A gearmotor turns a grill's spit from above, and this part holds the two bushes that keep side load off the motor. Distances are downward from the motor's mounting face. The 3 mm steel bracket that carries the part lies from 1 to 4 mm, with an 18.2 mm hole. The motor box's 1 mm floor lies between it and the motor, with the same hole. The drive shaft's shoulder comes up to 24.5 mm, and its 12 mm journal runs above that. The bushes are sintered bronze, 12 × 15 × 10 mm, and want food-grade oil now and then, since the meat turns right below them. The spit pushes sideways with up to 115 N at 98 mm. Speed is 1.5 rpm, in warm air above the fire. We build 1,500 a year.

The bushes should stand as far apart as the room allows, so the tube fills the space: 24 mm long, from the motor's face to just short of the shaft's shoulder. With a bush at each end, their centres are 14 mm apart. The lower one then takes 115 × 93/14 = 764 N, or 6.4 MPa over its 12 × 10 mm, which suits sintered bronze at this speed.

It is stainless 304 tube, 18 mm outside, which drops into the bracket's hole and is welded there from below, clear of the box's floor. Welding pulls a thin tube out of round, so the bore is reamed to 15 mm afterwards, and both bushes line up.

A 3 mm hole in one side, 6 mm from the lower end, opens on the back of the lower bush, the harder worked one. Oil put in there soaks through the porous bronze. The upper bush takes 115 × 79/14 = 649 N, and that hole can't oil it: the hole ends 7.5 mm from the lower end, and the upper bush starts at 14 mm. So a second 3 mm hole, 16 mm from the lower end, opens on the back of the upper bush, and leaves 2.5 mm under the bracket for the weld. It is on the opposite side, where the slot in the heat shield lets an oil can reach it.

The part in OpenSCAD (millimetres):

```openscad
// Bearing tube, drawn upward from its lower end at z = 0 to the motor's face at z = 24.
// Welded in the bracket. Its two bushes take all the spit's side loads, and the motor
// gives only torque.

$fn = 96;

DRIVE_D = 18;
BEARING_L = 24;
OIL_HOLE_D = 3;
OIL_HOLE_AT = 6;
UPPER_OIL_HOLE_AT = 16;
BUSH = [12, 15, 10];

eps = 0.01;

module tube() {
    difference() {
        cylinder(d = DRIVE_D, h = BEARING_L);
        translate([0, 0, -eps])
            cylinder(d = BUSH[1], h = BEARING_L + 2 * eps);
    }
}

module oil_hole() {
    translate([0, 0, OIL_HOLE_AT])
        rotate([90, 0, 0])
            cylinder(d = OIL_HOLE_D, h = DRIVE_D);
}

module upper_oil_hole() {
    translate([0, 0, UPPER_OIL_HOLE_AT])
        rotate([-90, 0, 0])
            cylinder(d = OIL_HOLE_D, h = DRIVE_D);  // on the opposite side, over the heat shield's slot
}

difference() {
    tube();
    oil_hole();
    upper_oil_hole();
}
```
